The drive of a wafer lift hangs below its mounting flange on two legs. This is the left one, and it also carries the two sensors that end the travel. Sizes in mm from its inner front edge at the lower end: x outward, y back, z up.
- Flange above and plate below: 253.5 apart and parallel. M4 screws enter both ends at (14, 7) and (6, 24).
- Sensor brackets: on the front face at z = 20 and 228. Each has an upright key 4.95 wide, 15 long and 1.5 high at x = 8, and an M3 screw at x = 15. Each must slide 1 up or down without turning.
- A moving column's surface comes to x = −9.8. Outside, wire clips 8 high need a flat face, and a wall stands at x = 31.
- Worst pull: 275 N, half the drive's 550 N against its upper stop.
- 300 a year, no dies, cleanroom air.

A pull of 275 N on a section of nearly 600 mm² is about 0.5 MPa, so strength is no issue. The leg has to hold its length and give the screws enough metal.

It is a plain 6061-T6 bar, 19.5 × 30.5 mm, which keeps at least 3.5 mm around every M4 thread. With the clips on its outer face it reaches x = 27.5, clear of the wall. Both ends are milled in one set-up, so that they are parallel and 253.5 mm apart; otherwise the plate below would hang askew.

Each bracket's key slides in a groove 5 mm wide and 2 mm deep. The groove is straight for 17 mm, which gives the 15 mm key its 1 mm each way, and its rounded ends are as the cutter leaves them. The extra 0.5 mm of depth lets the bracket lie flat on the leg. An M3 thread beside each groove locks the setting.

CAD program (OpenSCAD, mm):

```openscad
// Sensor leg.

$fn = 96;
eps = 0.01;

PITCH = [[1.6, 0.35], [2, 0.4], [2.5, 0.45], [3, 0.5], [4, 0.7], [5, 0.8], [6, 1]];
BASE_Z = 236;
BASE_T = 38;
PAD_H = 2;
FLANGE_Z = BASE_Z + BASE_T + PAD_H;
LEG_X = [34, 53.5];
LEG_Y = [-11, 19.5];
LEG_L = 253.5;
LEG_Z = FLANGE_Z - LEG_L;
LEG_END_SCREWS = [[48, -4], [40, 13]];
HOUSING_H = 18.5;
COLUMN_Z = 97;
NUT_NOSE_L = 14;
BUMPER_T = 2;
CARRIAGE_TOP = 119;
FLAG_Z = 78;
FLAG_H = 22;
OVERTRAVEL = 1.5;
LIFT_DOWN = LEG_Z + HOUSING_H - (COLUMN_Z - NUT_NOSE_L - BUMPER_T);
LIFT_UP = FLANGE_Z - BUMPER_T - CARRIAGE_TOP;
// where the limit sensors stop it
LIFT_LOW = LIFT_DOWN + OVERTRAVEL;
LIFT_LOAD = LIFT_UP - OVERTRAVEL;
LIMIT_X = -36.5;
LIMIT_Z = [FLAG_Z + LIFT_LOW, FLAG_Z + FLAG_H + LIFT_LOAD];
LIMIT_HOLE_Z = [-6, 12];
LIMIT_SCREW_X = -12.5;
LIMIT_SCREW_Z = (LIMIT_HOLE_Z[0] + LIMIT_HOLE_Z[1]) / 2;
// the bracket's key slides in the leg, to set the trip height
LIMIT_KEY_X = -5.5;
LIMIT_KEY_W = 5;
LIMIT_KEY_L = 15;
LIMIT_KEY_H = 1.5;
LIMIT_SET = 1;
LIMIT_GROOVE_DEPTH = LIMIT_KEY_H + 0.5;
LIMIT_SEAT_Z = [LIMIT_Z[0] + LIMIT_SCREW_Z, LIMIT_Z[1] - LIMIT_SCREW_Z];

// A hole down from the origin.
module drilled(diameter, depth) {
    translate([0, 0, -depth])
        cylinder(d = diameter, h = depth + eps);
}

// Blind threads, with the core hole three pitches deeper.
module tapped(thread, depth) {
    pitch = lookup(thread, PITCH);
    drilled(thread, depth);
    drilled(thread - pitch, depth + 3 * pitch);
}

// A leg with its end threads, from its inner front corner at the lower end; outward is -x here.
module leg_bar() {
    width = LEG_X[1] - LEG_X[0];
    difference() {
        translate([-width, 0, 0])
            cube([width, LEG_Y[1] - LEG_Y[0], LEG_L]);
        for (p = LEG_END_SCREWS)
            translate([LEG_X[0] - p[0], p[1] - LEG_Y[0], 0]) {
                rotate([180, 0, 0]) tapped(4, 12);
                translate([0, 0, LEG_L]) tapped(4, 12);
            }
    }
}

// An upright slot in the front face.
module key_groove() {
    rotate([90, 0, 0])
        translate([0, 0, -LIMIT_GROOVE_DEPTH])
            linear_extrude(LIMIT_GROOVE_DEPTH + eps)
                hull()
                    for (side = [-1, 1])
                        translate([0, side * (LIMIT_KEY_L + 2 * LIMIT_SET) / 2])
                            circle(d = LIMIT_KEY_W);
}

difference() {
    leg_bar();
    for (z = LIMIT_SEAT_Z) {
        translate([LIMIT_X + LIMIT_KEY_X + LEG_X[0], 0, z - LEG_Z])
            key_groove();
        translate([LIMIT_X + LIMIT_SCREW_X + LEG_X[0], 0, z - LEG_Z])
            rotate([90, 0, 0]) tapped(3, 8);
    }
}
```
